The air cylinder of a spring-closed chemical valve. Heights are from its underside.

- Piston: 71.7 mm, O-ring 66.5 × 3, whose groove spans 14.5 to 26.5 mm over the 8 mm stroke. Its ribs come down to 8 mm. A hollow in its middle, 22 mm wide, has a washer at 31.4 mm.
- Spindle: 11.92 mm, to be guided and sealed with an O-ring 12 × 2.
- Cover: M75 × 2 plug 27 mm long, seated at 73 mm, pushing up with up to 2,770 N.
- Below: a PVDF collar with a 52 mm bore, 10 mm deep, narrowing by 1° a side, its mouth rounded by 1.5 mm. The joint is permanent and carries 1,050 N. A 21 mm hub rises in its middle to −0.5 mm.
- Air: 7 bar under the piston; the spring room breathes through a pipe. Both connections are G1/8, on one side, at least 26 mm apart.
- Acid fumes, 60 °C, no exposed metal. 6,000 a year.

Fumes and a PVDF collar to join both point to PVDF. I mould the housing, then tap the ports and turn its bores in one chucking.

The bore is 72 mm with 3.5 mm of wall: 0.7 × 36 / 3.5 = 7.2 MPa at 7 bar. The floor is 4.5 mm thick, with a 5 mm cove where it meets the wall. It bends, and sees more: an estimated 17 MPa, to be tested.

A post 27 mm tall rises into the piston's hollow and guides the spindle over its whole height. Its 15.4 mm gland leaves 1.74 mm for the 2 mm O-ring, a squeeze of 13 percent.

The ports are at 9 and 43.5 mm, one under the piston and one above it. The sealing track ends at 33 mm and the bore widens beyond, so the piston's O-ring does not rub over the vent hole when it is fitted.

Underneath, a ribbed taper stub 8 mm long is spin-welded into the collar. Some 900 mm² of weld, 5.5 mm long between the rounded mouth and the stub's bevelled tip, carries 1,050 N at 1.2 MPa. A stub that matched the collar's bore would have no plastic to spare for the melt, and the weld would not hold, so its taper is 0.3 mm a side larger than the bore. The melt has the 2 mm left under the stub to run into.

The part in FreeCAD (millimetres):

```python
"""Housing."""

import math
import FreeCAD as App
import Part
from FreeCAD import Vector

DRAFT, BORE_DRAFT = 1, 0.5
PLAY = 0.1  # a side: the play of slip fits, and the draft of short walls
HUB_D = 21
HOUSING_H = 73
HOUSING_D = 79
PORT_Z, PORT_X, PORT_BOSS_D = (9, 43.5), 49.5, 16.5
PORT_D = 9.73
PORT_CORE = 8.8
PORT_THREAD = 9
PORT_DEPTH = 10.5
AIR_D = 3
CYLINDER_D, FLOOR_T, FLOOR_COVE, TRACK_TOP = 72, 4.5, 5, 33
CORING_R, CORING_W, CORING_H = 36.6, 1.6, 2.4  # a groove that evens the wall under the cove
STUB_D, STUB_L, STUB_WALL = 52.6, 8, 3.5  # 0.3 a side over the collar's bore, for the spin weld to melt
POST_D, POST_BORE, POST_H = 20, 12, 27
GLAND_D, GLAND_W, GLAND_Z = 15.4, 2.7, 21
PLUG_D, PLUG_PITCH, PLUG_L = 75, 2, 27  # M75x2, long enough to let the springs down
RIBS = 18
RIB_T = 1.8
ORIGIN, X, Z = Vector(0, 0, 0), Vector(1, 0, 0), Vector(0, 0, 1)


def lean(height, angle=DRAFT):
    return height * math.tan(math.radians(angle))


def outline(*points):
    """A closed figure in the XZ plane; a third number rounds that corner."""
    corners = [Vector(point[0], 0, point[1]) for point in points]
    starts, ends, arcs = [], [], []
    for i, corner in enumerate(corners):
        start = end = corner
        arc = None
        if len(points[i]) == 3:
            radius = points[i][2]
            back = (corners[i - 1] - corner).normalize()
            ahead = (corners[(i + 1) % len(corners)] - corner).normalize()
            half = back.getAngle(ahead) / 2
            inward = (back + ahead).normalize()
            start = corner + back * (radius / math.tan(half))
            end = corner + ahead * (radius / math.tan(half))
            middle = corner + inward * (radius / math.sin(half) - radius)
            arc = Part.Arc(start, middle, end).toShape()
        starts.append(start)
        ends.append(end)
        arcs.append(arc)
    edges = []
    for i, arc in enumerate(arcs):
        if arc:
            edges.append(arc)
        edges.append(Part.LineSegment(ends[i], starts[(i + 1) % len(starts)]).toShape())
    return Part.Face(Part.Wire(edges))


def revolve(face):
    return face.revolve(ORIGIN, Z, 360)


def ribs(z, inner, outer, height, count=RIBS, thick=RIB_T):
    """Radial ribs that stand on the level z, or hang from it."""
    def section(level, inset):
        x1, x2, y = inner + inset, outer - inset, thick / 2 - inset
        return Part.makePolygon([Vector(x1, -y, level), Vector(x2, -y, level), Vector(x2, y, level),
                                 Vector(x1, y, level), Vector(x1, -y, level)])

    rib = Part.makeLoft([section(z, 0), section(z + height, lean(abs(height)))], True, True)
    return [rib.rotated(ORIGIN, Z, i * 360 / count) for i in range(count)]


def ring_rib(z, r, height):
    tip = RIB_T / 2 - lean(abs(height))
    return revolve(outline((r - RIB_T / 2, z), (r + RIB_T / 2, z), (r + tip, z + height), (r - tip, z + height)))


def port_boss(z):
    length = PORT_X - CYLINDER_D / 2
    boss = Part.makeCone(PORT_BOSS_D / 2, PORT_BOSS_D / 2 - lean(length), length, Vector(-CYLINDER_D / 2, 0, z), -X)
    return boss.makeFillet(0.5, [e for e in boss.Edges if abs(e.CenterOfMass.x + PORT_X) < 0.01])


def housing_moulding():
    bore, post, stub = CYLINDER_D / 2, POST_D / 2, STUB_D / 2
    core, thread_z = (PLUG_D - PLUG_PITCH) / 2, HOUSING_H - PLUG_L - PLUG_PITCH
    housing = Part.makeCone(HOUSING_D / 2, HOUSING_D / 2 + lean(HOUSING_H, BORE_DRAFT), HOUSING_H)
    housing = housing.makeFillet(2, [e for e in housing.Edges if abs(e.CenterOfMass.z) < 0.01])
    housing = housing.multiFuse([port_boss(z) for z in PORT_Z]).removeSplitter()
    # Cylinder with a coved floor; over the seal's track it is relieved, so that the seal clears the vent hole
    housing = housing.cut(revolve(outline(
        (0, FLOOR_T), (bore, FLOOR_T, FLOOR_COVE), (bore, TRACK_TOP), (core, TRACK_TOP + 2), (core, thread_z),
        (PLUG_D / 2, thread_z), (PLUG_D / 2, HOUSING_H), (0, HOUSING_H))))
    housing = housing.cut(revolve(outline(
        (CORING_R - CORING_W / 2, 0), (CORING_R + CORING_W / 2, 0), (CORING_R + CORING_W / 2 - PLAY, CORING_H, 0.6),
        (CORING_R - CORING_W / 2 + PLAY, CORING_H, 0.6))))
    # Spindle post, and the ribbed taper stub that is spin-welded into the collar
    spindle_post = Part.makeCone(post, post - lean(POST_H, BORE_DRAFT), POST_H)
    taper_stub = revolve(outline(
        (stub - STUB_WALL, 0), (stub, 1), (stub + 2, 0), (stub, 0, 1), (stub - lean(STUB_L - 1), 1 - STUB_L),
        (stub - 1, -STUB_L), (stub - STUB_WALL + lean(STUB_L), -STUB_L)))
    ring = ring_rib(0, HUB_D / 2 + 2, -STUB_L)
    star = ribs(0, HUB_D / 2 + 2, stub - 2, -STUB_L)
    return housing.multiFuse([spindle_post, taper_stub, ring] + star).removeSplitter()


housing = housing_moulding()
housing = housing.cut(Part.makeCylinder(POST_BORE / 2, HOUSING_H + 2 * STUB_L, Vector(0, 0, -2 * STUB_L)))
housing = housing.cut(Part.makeCylinder(GLAND_D / 2, GLAND_W, Vector(0, 0, GLAND_Z)))
# The lower port opens the valve, the upper one vents the springs
for z in PORT_Z:
    mouth = Vector(-PORT_X, 0, z)
    housing = housing.cut(Part.makeCylinder(PORT_D / 2, PORT_THREAD, mouth, X))
    housing = housing.cut(Part.makeCylinder(PORT_CORE / 2, PORT_DEPTH, mouth, X))
    housing = housing.cut(Part.makeCylinder(AIR_D / 2, PORT_X - CYLINDER_D / 2 + 1, mouth, X))

result = housing.removeSplitter()
Part.show(result)
```
